Please design the removable roof of the evaporator's chamber, 200 a year.

The chamber's side walls stand 198 mm apart. Its front and back walls stand 183.2 mm apart. All end at one height, and that top edge is the datum. Each side wall has two 4.5 mm holes for M4 screws, 6 mm below the edge, 23.2 and 158.2 mm behind the front wall. The screws go in from outside the chamber.

The needle lift is lowered in from above first, so the roof must drop in after it. With the needles raised, the hose elbows reach to 36 mm below the edge. Above, the hood curves down to about 5 mm over the edge at the front.

The underside meets solvent vapour and is wiped with ethanol. A fan keeps the chamber under slight suction, drawing air through a slot in the back wall, 60 mm wide and 212 mm deep from the top edge. The roof carries only itself. Our brake bends to an inside radius of one thickness.

The roof has to close the chamber after the lift is in, so it is a separate panel held by four screws. It is 1.2 mm 304, laser cut, folded and polished, because solvent vapour reaches it.

Both sides fold up by 17 mm and lie flat against the side walls. Turned up, they put the four M4 clinch nuts above the roof, out of the vapour. The flanges end 1 mm above the walls' edge. The panel's underside lies 16 mm below that edge, 20 mm above the elbows.

The panel is 182.6 mm long, which leaves 0.3 mm at front and back for lowering it in. I don't seal these gaps. They add up to 2 x 0.3 x 198 = 119 mm², about 1% of the air opening, and suction makes them leak inwards. The two bends have a 1.2 mm inside radius, which the brake makes directly.

The roof is 197.5 mm wide over its flanges. At 198 mm, just the space between the side walls, a fold slightly over size would jam on the way in. The screws draw the walls onto the flanges. With flanges 16 mm high, level with the walls, the nuts would sit only 6 mm from the free edge, where M4 clinch nuts need about 7 mm or the edge bulges. At 17 mm they have 7 mm, which still leaves about 4 mm under the hood.

CAD program (build123d, mm):

```python
"""Liner roof. z = 540 is the top edge of the chamber's walls, y = 36.8 the inside of its front wall, x = 0 its middle."""

from build123d import *

CUT, KEEP = Mode.SUBTRACT, Mode.INTERSECT
UP, DOWN, FORE, AFT, PORT, STAR = (0, 0, 1), (0, 0, -1), (0, -1, 0), (0, 1, 0), (-1, 0, 0), (1, 0, 0)
T, BASE_T = 1.2, 2  # sheet; the inside radius of a bend is one thickness
LEFT = -143
SPLIT = 189
RIGHT = 397
SILL, LINTEL, TOP, REAR = 15, 385, 570, 399
DECK, LIP = SILL + BASE_T, 20
CONSOLE_X = (SPLIT + RIGHT) / 2
DOOR_T = 17
DOOR_GAP = 14
DOOR_PLAY = 2
FRAME_Y, DOOR_Z = DOOR_T + DOOR_GAP, (SILL + LINTEL - DOOR_PLAY) / 2
SEAL_FIT = 3.4
GASKET = (210, 344, 36)
HINGE_X = LEFT
HINGE_Y = DOOR_T + DOOR_GAP / 2
HINGE_ZS = (75, 320)
LEAF_T = 2
LEAF_HOLES = [(13, -10), (13, 10)]
CATCH_X = 133
CATCH_Z = 197
CATCH_PITCH = 51
STRIKE_PITCH = 22
CATCH_BASE = 1.8
STRIKE = (34, 9, 2.5)
LINER_Y, LINER_X, BACK_Y, FLOOR, ROOF, LINER_TOP = FRAME_Y + T + SEAL_FIT, 99, 220, 29, 524, 540
DUCT_Y = 350
FAN_Z = 80
FAN_PITCH = 71.5
FAN_T = 25
VANE_T = 10
FAN_HOLES = [(x, y) for x in (-FAN_PITCH / 2, FAN_PITCH / 2) for y in (-FAN_PITCH / 2, FAN_PITCH / 2)]
TRAVEL = 200
TRAY_END = 245
CHAIN_R = 28
CHAIN_X = -15
SHELF_Z = FLOOR + T + 2 * CHAIN_R
MANIFOLD = (136, 136, 16)
MANIFOLD_Z = 465
CARRIAGE_Z = MANIFOLD_Z + MANIFOLD[2]
CARRIAGE_T = 8
LIFT_PLATE = (136, 50, 10)
STROKE = 145
BUSH_L = 45
BUSH_FLANGE = 5
RUN = STROKE + 4
BUSH_Z = CARRIAGE_Z + CARRIAGE_T + BUSH_FLANGE / 2 - BUSH_L / 2
FOOT_Z = BUSH_Z - RUN - LIFT_PLATE[2]
HATCH, HATCH_Z, HATCH_LAP = (110, 90, 5), FOOT_Z - 55, 16
RELAY_AT = (355, 230, DECK)
SAFETY_AT = (362, 305, DECK)
RELAY_HOLES = [(0, -24), (0, 24)]


def seat(x, y, z, way):
    """A place on a face, with z along the way that a screw's head points."""
    return Plane((x, y, z), z_dir=way).location


def behind(places, grip):
    return [p * Location((0, 0, -grip), (180, 0, 0)) for p in places]


def over(origin, points, z=0, way=UP):
    return [seat(origin[0] + x, origin[1] + y, origin[2] + z, way) for x, y in points]


CATCH_AT = Plane((CATCH_X, DOOR_T, CATCH_Z), x_dir=UP, z_dir=AFT).location
STRIKE_AT = Plane((CATCH_X, FRAME_Y, CATCH_Z), x_dir=UP, z_dir=FORE).location
HINGES = [Pos(HINGE_X, HINGE_Y, z) for z in HINGE_ZS]
CHAIN_ENDS = [Pos(CHAIN_X, TRAY_END + 14, SHELF_Z), Pos(CHAIN_X, TRAY_END + 14 - TRAVEL / 2, FLOOR + T)]
MAINS_AT = Location((345, REAR + T, 90), (-90, 0, 0))
EARTHS = {"Base": seat(330, 320, SILL, UP), "Divider": seat(SPLIT - T, 355, 120, STAR), "Console rib": seat(SPLIT, 17, 70, STAR),
          "Rear panel": seat(300, REAR + T, 60, FORE)}
FEET = [seat(x, y, SILL, DOWN) for x in (LEFT + 70, RIGHT - 70) for y in (60, 360)]
LEFT_SCREWS, RIGHT_SCREWS = ([seat(x, y, SILL + 13, way) for y in (70, 360)] for x, way in ((LEFT, PORT), (RIGHT, STAR)))
DIVIDER_SCREWS = [seat(SPLIT - 12, y, SILL, DOWN) for y in (70, 360)]
RIB_SCREWS = [seat(SPLIT + T, y, z, STAR) for y, z in ((17, 100), (17, 340), (280, TOP - 16))]
REAR_SEATS = {name: [seat(x, REAR + T, z, AFT) for x in xs for z in zs] for name, xs, zs in (
    ("Hood side", [LEFT + 12], (70, 300, 530)), ("Divider", [SPLIT - 12], (70, 300, 530)), ("Console side", [RIGHT - 12], (70, 300, 530)),
    ("Hood skin", [0], [TOP - 12]), ("Console skin", [CONSOLE_X], [TOP - 12]), ("Base", (-70, CONSOLE_X), [SILL + 13]))}
ROOF_SEATS = [[seat(s * (LINER_X + T), y, ROOF + 10, (s, 0, 0)) for y in (60, 195)] for s in (-1, 1)]
ROOF_SCREWS = sum(ROOF_SEATS, [])
FAN_SCREWS = [seat(x, DUCT_Y + T + VANE_T + FAN_T + BASE_T, FAN_Z + z, AFT) for x, z in FAN_HOLES]
FRAME_HINGE_SCREWS = [p * seat(x, DOOR_GAP / 2 - LEAF_T, z, FORE) for p in HINGES for x, z in LEAF_HOLES]
DOOR_HINGE_SCREWS = [p * seat(x, LEAF_T - DOOR_GAP / 2, z, AFT) for p in HINGES for x, z in LEAF_HOLES]
STRIKE_SCREWS = [STRIKE_AT * Pos(s * STRIKE_PITCH / 2, 0, STRIKE[2]) for s in (-1, 1)]
CATCH_SCREWS = [CATCH_AT * Pos(s * CATCH_PITCH / 2, 0, CATCH_BASE) for s in (-1, 1)]
MIRROR_SCREWS = [seat(s * GASKET[0] / 2, DOOR_T + T, DOOR_Z + z, AFT) for s in (-1, 1) for z in (-110, 0, 110)]
MAINS_SCREWS = [MAINS_AT * Pos(x, 0, 3) for x in (-20, 20)]
RELAY_SCREWS = over(RELAY_AT, RELAY_HOLES, 4) + over(SAFETY_AT, RELAY_HOLES, 4)
HATCH_SCREWS = [seat(s * (HATCH[0] + HATCH_LAP) / 2, REAR + 2 * T, HATCH_Z, AFT) for s in (-1, 1)]
M4_NUTS = {name: behind(places, T + (BASE_T if name == "Base" else T)) for name, places in REAR_SEATS.items()}
M4_NUTS["Base"] += behind(FEET, BASE_T) + behind(LEFT_SCREWS + RIGHT_SCREWS, T + BASE_T) + behind(RELAY_SCREWS, 4 + BASE_T)
M4_NUTS["Divider"] += behind(DIVIDER_SCREWS, BASE_T + T) + behind(RIB_SCREWS, 2 * T)
M4_NUTS["Liner roof"] = behind(ROOF_SCREWS, 2 * T)
M4_NUTS["Liner floor"] = behind(FAN_SCREWS, BASE_T + FAN_T + VANE_T + T)
M3_NUTS = {"Door frame": behind(FRAME_HINGE_SCREWS, LEAF_T + T) + behind(STRIKE_SCREWS, STRIKE[2] + T),
           "Door panel": behind(DOOR_HINGE_SCREWS, LEAF_T + T) + behind(CATCH_SCREWS, CATCH_BASE + T) + behind(MIRROR_SCREWS, 2 * T),
           "Rear panel": behind(MAINS_SCREWS, 3 + T) + behind(HATCH_SCREWS, 2 * T), "Tray end": behind(CHAIN_ENDS[:1], BASE_T)}


def holes(places, d, reach=5):
    with Locations(*places):
        Cylinder(d / 2, 2 * reach, mode=CUT)


def nut_holes(name):
    for table, d in ((M4_NUTS, 5.4), (M3_NUTS, 4.2)):
        if name in table:
            holes(table[name], d)
    if name in EARTHS:
        holes([EARTHS[name]], 4)


def slab(xs, ys, zs, mode=Mode.ADD):
    with Locations((xs[0], ys[0], zs[0])):
        Box(xs[1] - xs[0], ys[1] - ys[0], zs[1] - zs[0], align=Align.MIN, mode=mode)


def flange(start, end, inward, up, height=LIP, t=T, ears=0):
    """A square bend and its leg; start and end lie on the outside corner, and the leg runs past them by its ears."""
    run = Vector(end) - Vector(start)
    plane = Plane(start, x_dir=inward, z_dir=Vector(inward).cross(Vector(up)))
    with BuildSketch(plane) as bend:
        with Locations((2 * t, 2 * t)):
            Circle(2 * t)
            Circle(t, mode=CUT)
        Rectangle(2 * t, 2 * t, align=Align.MIN, mode=KEEP)
    extrude(bend.sketch, run.length, dir=run)
    with BuildSketch(Plane(Vector(start) - run.normalized() * ears, x_dir=inward, z_dir=plane.z_dir)) as leg:
        with Locations((0, 2 * t)):
            Rectangle(t, height - 2 * t, align=Align.MIN)
    extrude(leg.sketch, run.length + 2 * ears, dir=run)


with BuildPart() as roof:
    x = LINER_X - 0.25  # play for dropping in; the screws draw the walls onto the flanges
    y0, y1 = LINER_Y + T + 0.3, BACK_Y - 0.3
    slab((2 * T - x, x - 2 * T), (y0, y1), (ROOF, ROOF + T))
    for s in (-1, 1):  # the flanges end 1 above the walls, 7 from the middle of the clinch nuts
        flange((s * x, y0, ROOF), (s * x, y1, ROOF), (-s, 0, 0), UP, LINER_TOP + 1 - ROOF)
    nut_holes("Liner roof")

result = roof.part
```
